A bar that carries four forks with glass and is held only at its ends, because another loaded hand passes below.

- Datum: middle plane y = 0; z = 0 on top of the end brackets; x = 0 at the bar's rear face, x forward.
- Brackets: top faces y ±1200 to ±1235, x from 0 to 284.
- Fork holders: 76 mm wide, 44 mm deep, at y ±295 and ±885, running forward from x = 0. Their undersides slope from z = 23 at x = 284 to z = 21.9 at x = 0, on levelling shims that taper from 3 to 1.9 mm. The forks' tips are at x = 3841.
- An aluminium deck plate, 6.35 mm thick, lies at z = 69 and may be used to stiffen the bar.
- Each fork pulls nose-down with 160 N m. Keep the tips' drop from twist under 3 mm.
- The other hand's glass passes at z = -32.
- 1e-5 Pa, 0 to 80 °C; no trapped air. 12 a year.

Half of the forks' 640 N m twists each end of the bar, over a span of 2.4 m. A closed box resists that far better than an open one. I pocket the bar to an 8 mm floor and 16 mm walls and let the deck close it.

Closed, the section has about 16 million mm⁴ in torsion; open, only 0.23 million. The middle forks' tips then drop about 2 mm by estimate, without counting the holders' grooves or slip at the screws. To make the deck work, 48 M5 threads run along the walls and 28 M6 beside the holders and at the ends.

Holders lie in 76.1 mm grooves on a 20 mm floor, with six M10 threads each. The ends stay solid for three counterbored M10 screws and a dowel into each bracket. Three rows of eight 40 mm holes in the front wall vent the long pockets; the two end pockets have 9 mm holes in their floors. The deck's threads in the bar and the bar's in the brackets are blind, so the screws in both must be vented ones.

The dowel holes are blind too, and the brackets shut them: unvented, each would trap about 0.3 cm³ of air. So a 3 mm hole runs from each end face of the bar into the closed end, at x = 172, z = 17, just above the dowel. The dowels are pressed into blind holes in the brackets and shut in as much air below them; I ask the brackets' designer for a 3 mm hole from the outer face into each, at x = 172, z = -17.

It is routed from 6061 plate, then turned over for the two dowel holes and stood on its back for the front holes. The two vents in its ends are drilled by hand.

The model, in CadQuery:

```python
"""Upper crossbar. Here x runs rearward: the rear face, the brief's x = 0, is at x = 1837, and the front face at x = 1553."""

import cadquery as cq

PITCH = {5: 0.8, 6: 1}
CORE = {5: 4.2, 6: 5}
CLEAR = {10: 11}
COUNTERBORE = {10: 18}
DOWEL_D = 10
DOWEL_IN = 16
DOWEL_SLIP = 10.02
PLAY = 0.05  # a side, on pilots and in grooves that locate
VENT_D = 9


def pm(*sizes):
    """Each size on both sides of the middle."""
    return sorted({s * k for s in sizes for k in (-1, 1)})


def grid(xs, ys):
    return [(x, y) for x in xs for y in ys]


def row(first, pitch, count):
    return [first + pitch * k for k in range(count)]


TINE_Y = pm(295, 885)
HOLDER_W = 76
HOLDER_H = 44
BAR_X, BAR_END, BAR_FLOOR = 1553, 1837, 20
BAR_MID, BAR_W = (BAR_X + BAR_END) / 2, BAR_END - BAR_X
HOLDER_ROWS = row(1590, 100, 3)
HOLDER_HOLES = grid(HOLDER_ROWS, pm(20))
SHIM_T = 3
DECK_GAP = 2
BAYS, END_POCKETS, POCKET_FLOOR = pm(0, 590), pm(1060), 8
UPPER_BAR_Y, UPPER_BAR_T, BAR_WALL, BAR_POCKET = 1230, BAR_FLOOR + SHIM_T + HOLDER_H + DECK_GAP, 16, 440
FACE_HOLES, FACE_HOLE_D, FACE_HOLE_Z = row(-189, 54, 8), 40, 33
BAR_CHAMFER = 5
DECK_HOLES = grid(HOLDER_ROWS, [y + dy for y in TINE_Y for dy in pm(55)]) + grid((1636, 1754), pm(1174))
DECK_EDGE_HOLES = grid((BAR_X + BAR_WALL / 2, BAR_END - BAR_WALL / 2), [y + dy for y in BAYS for dy in row(-200, 80, 6)] + pm(*row(980, 80, 3)))
BRACKET_TOP_HOLES = grid((1580, BAR_MID, 1810), [1212])
BRACKET_DOWEL = (1665, 1212)
DOWEL_VENT_D, DOWEL_VENT_Z = 3, 17  # just above the dowel, which ends at z = 15


def at_z(z):
    return cq.Workplane("XY", origin=(0, 0, z))


def mirrored(points):
    """The points, and the same mirrored across y = 0."""
    return points + [(u, -v) for u, v in points]


def blind(d, depth, pilot, deeper):
    """The tool for a blind hole, its mouth at the origin and its drill point down."""
    end = depth + deeper
    return (
        cq.Workplane("XZ")
        .polyline([
            (0, 0),
            (d / 2, 0),
            (d / 2, -depth),
            (pilot / 2, -depth),
            (pilot / 2, -end),
            (0, -end - 0.3 * pilot),
        ])
        .close()
        .revolve(360, (0, 0), (0, 1))
    )


def tapped(points, d, depth):
    tool = blind(d, depth, CORE[d], 3 * PITCH[d])
    return at_z(UPPER_BAR_T).pushPoints(points).eachpoint(tool.val())


HOLDER_BOLTS = [(x, y + dy) for y in TINE_Y for x, dy in HOLDER_HOLES]

part = (
    cq.Workplane("YZ", origin=(BAR_X, 0, 0))
    .polyline([
        (UPPER_BAR_Y, 0),
        (UPPER_BAR_Y, UPPER_BAR_T - BAR_CHAMFER),
        (UPPER_BAR_Y - BAR_CHAMFER, UPPER_BAR_T),
        (-UPPER_BAR_Y + BAR_CHAMFER, UPPER_BAR_T),
        (-UPPER_BAR_Y, UPPER_BAR_T - BAR_CHAMFER),
        (-UPPER_BAR_Y, 0),
    ])
    .close()
    .extrude(BAR_W)
)

# The grooves of a crossbar.
part = part.cut(
    at_z(BAR_FLOOR)
    .pushPoints(grid([BAR_MID], TINE_Y))
    .rect(BAR_W, HOLDER_W + 2 * PLAY)
    .extrude(UPPER_BAR_T)
)

for ys, width in ((BAYS, BAR_POCKET), (END_POCKETS, 190)):
    part = part.cut(
        at_z(POCKET_FLOOR)
        .pushPoints(grid([BAR_MID], ys))
        .rect(BAR_W - 2 * BAR_WALL, width)
        .extrude(UPPER_BAR_T)
        .edges("|Z")
        .fillet(10)
    )

part = (
    part.copyWorkplane(at_z(POCKET_FLOOR))
    .pushPoints(grid([BAR_MID], END_POCKETS))
    .hole(VENT_D, POCKET_FLOOR)
)
part = part.cut(
    cq.Workplane("YZ", origin=(BAR_X, 0, 0))
    .pushPoints(grid([y + dy for y in BAYS for dy in FACE_HOLES], [FACE_HOLE_Z]))
    .circle(FACE_HOLE_D / 2)
    .extrude(BAR_WALL)
)
part = part.copyWorkplane(at_z(BAR_FLOOR)).pushPoints(HOLDER_BOLTS).hole(10, BAR_FLOOR)
part = (
    part.copyWorkplane(at_z(UPPER_BAR_T))
    .pushPoints(mirrored(BRACKET_TOP_HOLES))
    .cboreHole(CLEAR[10], COUNTERBORE[10], 14, UPPER_BAR_T)
)

dowel_hole = blind(DOWEL_SLIP, DOWEL_IN + 1.5, DOWEL_D - 0.2, 0.5).rotate((0, 0, 0), (1, 0, 0), 180)
part = part.cut(at_z(0).pushPoints(mirrored([BRACKET_DOWEL])).eachpoint(dowel_hole.val()))

# from the end faces into the dowel holes' closed ends
for y in (UPPER_BAR_Y, -BRACKET_DOWEL[1]):
    part = part.cut(
        cq.Workplane("XZ", origin=(0, y, 0))
        .center(BRACKET_DOWEL[0], DOWEL_VENT_Z)
        .circle(DOWEL_VENT_D / 2)
        .extrude(UPPER_BAR_Y - BRACKET_DOWEL[1])
    )

part = part.cut(tapped(DECK_HOLES, 6, 13))
part = part.cut(tapped(DECK_EDGE_HOLES, 5, 11))

result = part
```
